When a robot's lower arm swings too far back, it must land on a rubber buffer instead of the casting below. This part holds the buffer up.

- Below: a flat milled seat, 42 mm across, with an M16 thread 23 mm deep in its centre.
- Above: a buffer 40 mm across and 20 mm thick, with an M8 stud 14 mm long. Its top must stand 110 mm over the seat.
- Load: 29 kN straight down, from the shoulder's peak torque of 7,500 N m at 260 mm.
- It must be possible to tighten and remove it on site with a plain bar.
- Indoor, dusty hall. 300 a year.

A straight round post does this: C45 bar, turned to 40 mm so that it backs the whole buffer and still fits the seat, and 90 mm long to put the buffer's top at 110.

The foot is tapped M16, 23 mm deep, for a stud shared with the casting. The top is tapped M8, 16 mm deep, for the buffer's 14 mm stud.

A 12 mm cross hole takes the tightening bar. It sits 55 mm up, in the solid metal between the two threads. This is the weakest section, with about 780 mm² left: 29,000 / 780 = 37 MPa, far below what C45 bears. Blackening is enough protection indoors.

The part in CadQuery (millimetres):

```python
"""Stop post."""

import math
import cadquery as cq

DRILL_POINT = 140
PITCH = {8: 1.25, 16: 2}  # ISO 261
POST_DIAMETER = 40
POST_HEIGHT = 90


def tapped(screw, depth):
    """A blind tapped hole, its mouth at the origin and its end down along z."""
    pilot = round(screw - PITCH[screw] + 0.01, 1)
    pilot_depth = depth + math.ceil(2 * PITCH[screw])
    tip = pilot / 2 / math.tan(math.radians(DRILL_POINT / 2))
    return (
        cq.Workplane("XZ")
        .polyline([
            (0, 0),
            (screw / 2, 0),
            (screw / 2, -depth),
            (pilot / 2, -depth),
            (pilot / 2, -pilot_depth),
            (0, -pilot_depth - tip),
        ])
        .close()
        .revolve(360, (0, 0, 0), (0, 1, 0))
    )


stop_post = cq.Workplane("XY").circle(POST_DIAMETER / 2).extrude(POST_HEIGHT).faces("<Z or >Z").edges().chamfer(1)
tommy_hole = (  # for the bar that tightens it
    cq.Workplane("YZ")
    .center(0, POST_HEIGHT / 2 + 10)
    .circle(12 / 2)
    .extrude(POST_DIAMETER, both=True)
)

result = (
    stop_post
    .cut(tapped(8, 16).translate((0, 0, POST_HEIGHT)))
    .cut(tapped(16, 23).rotate((0, 0, 0), (1, 0, 0), 180))
    .cut(tommy_hole)
)
```
